- Bends the middle joint of a prosthetic finger as the knuckle turns.
- Datum: axis of the pin at the palm end; x along the link.
- Pins: 2 mm, grooved in the middle, at x = 0 and 38.27. They run in the neighbours' plastic forks and must not creep out sideways.
- Both forks have slots 2.1 mm wide, and the link needs 0.3 mm of play each side.
- It swings inside a channel of the base segment, 7.2 mm wide.
- Load: up to 150 N along the link, pressing, when the closed finger is driven at stall.
- Dry use. Need: 80 a year.

A slender link under compression fails by buckling, so stiffness picks the material. At 1.5 × 2.4 mm and 38.27 mm long, steel buckles at π² × 210,000 × 0.675 / 38.27² = 955 N, over six times the load. Nylon of the same section would give way at about 8 N.

The slots and their play fix the thickness at 1.5 mm, a stock sheet. Direct stress is only 150 / 3.6 = 42 MPa, so plain DC01 is enough.

The outline is laser-cut: a straight bar with eyes of 2.5 mm radius, joined by 2 mm fillets. The eyes are drilled to 2 mm in one jig, because their distance sets how the finger closes. They hold the grooved pins tight, so the pins turn in the forks and can't walk out. A small countersink on one side helps the pins in.

The part in CadQuery (millimetres):

```python
"""Inner link."""

import math
import cadquery as cq


def polar(radius, angle):
    return radius * math.cos(math.radians(angle)), radius * math.sin(math.radians(angle))


LEAD_IN = 0.3
PIN_D = 2
BASE_L = 37
ANCHOR_R, ANCHOR_OPEN = 8.2, 135  # inner link on its anchor
SPUR_R, SPUR_OPEN = 8, -140  # inner link on the middle segment
ANCHOR = polar(ANCHOR_R, ANCHOR_OPEN)
SPUR = polar(SPUR_R, SPUR_OPEN)
INNER_L = math.dist(ANCHOR, (BASE_L + SPUR[0], SPUR[1]))
LINK_EYE_R = 2.5
INNER_T, INNER_H, LINK_FILLET = 1.5, 2.4, 2  # steel, as a closed finger at stall presses on it with 150 N


def eased_hole(workplane, diameter, depth=None):
    """A hole with a lead-in at its mouth."""
    return workplane.cskHole(diameter, diameter + 2 * LEAD_IN, 90, depth)


link = (
    cq.Workplane("XY")
    .moveTo(INNER_L / 2, 0)
    .rect(INNER_L, INNER_H)
    .extrude(INNER_T)
    .pushPoints([(0, 0), (INNER_L, 0)])
    .circle(LINK_EYE_R)
    .extrude(INNER_T)
    .edges("|Z")
    .filter(lambda e: abs(e.Center().y) > 1)
    .fillet(LINK_FILLET)
)
link = eased_hole(  # its pins are tight in the steel, so they can't walk out of their forks
    link.faces(">Z").workplane(origin=(0, 0, INNER_T)).pushPoints([(0, 0), (INNER_L, 0)]),
    PIN_D,
)

result = link
```
